A laser pointer serves as the finder on a telescope, and this rear holder aims it. The pointer is a 12 mm cylinder of 40 g, held in front by a close ring in which it can pivot. Its axis runs 17 mm above a flat plywood upright, 12 mm thick. This holder is centred 67 mm behind the ring's middle; its length must stay under 25 mm, because the pointer's button lies just ahead. The user needs to swing the beam by at least 1 degree in every direction, and it must then stay put through a night of handling and dew. Ten telescopes are made a year, with one holder each.

One degree over 67 mm is 1.2 mm of movement. I bore the holder to 15 mm, which gives the 12 mm pointer 1.5 mm all round, or 1.1 degrees at the holder's far end, 77 mm behind the ring.

Three M3 set screws, 120 degrees apart, push on the pointer: one from the top and two from low on the sides. Easing one and tightening the others moves the beam, and all three together lock it. They are adjusted often, and plastic threads would wear, so 4 mm holes in the 4.5 mm wall take brass inserts.

The body is white acetal, milled in one piece, 20 mm long: a 24 mm ring on a 14 mm wide foot, blended by fillets. The foot puts the axis 17 mm above the upright.

A single M4 screw comes through the plywood into the foot, where 9.5 mm of material lies under the bore. An M4 x 20 reaches 8 mm in and stays clear of the pointer.

CAD program (CadQuery, mm):

```python
"""Rear sight."""

import cadquery as cq

SIGHT_W = 24
SIGHT_H = 17
SIGHT_FOOT = 14
SIGHT_BORE = 15
REAR_SIGHT = (1087, 20)
INSERT_D = 4
THIRDS = (60, 180, 300)

length = REAR_SIGHT[1]

# Its front end lies on z = 0.
foot = (
    cq.Workplane("XY")
    .center(0, -SIGHT_H / 2)
    .rect(SIGHT_FOOT, SIGHT_H)
    .extrude(length)
)
block = (
    cq.Workplane("XY")
    .circle(SIGHT_W / 2)
    .extrude(length)
    .union(foot)
    .edges("|Z")
    .edges(
        cq.selectors.BoxSelector(
            (-SIGHT_W / 2, -SIGHT_W / 2, 0),
            (SIGHT_W / 2, -SIGHT_W / 3, length),
        )
    )
    .fillet(6.5)
)

bore = cq.Workplane("XY").circle(SIGHT_BORE / 2).extrude(length)
foot_hole = cq.Workplane("XZ", origin=(0, 0, length / 2)).circle(4 / 2).extrude(SIGHT_H)
block = block.cut(bore).cut(foot_hole)

aim_screw = cq.Workplane("YZ", origin=(0, 0, length / 2)).circle(INSERT_D / 2).extrude(SIGHT_W)
for a in THIRDS:
    block = block.cut(aim_screw.rotate((0, 0, 0), (0, 0, 1), 30 + a))

result = block
```
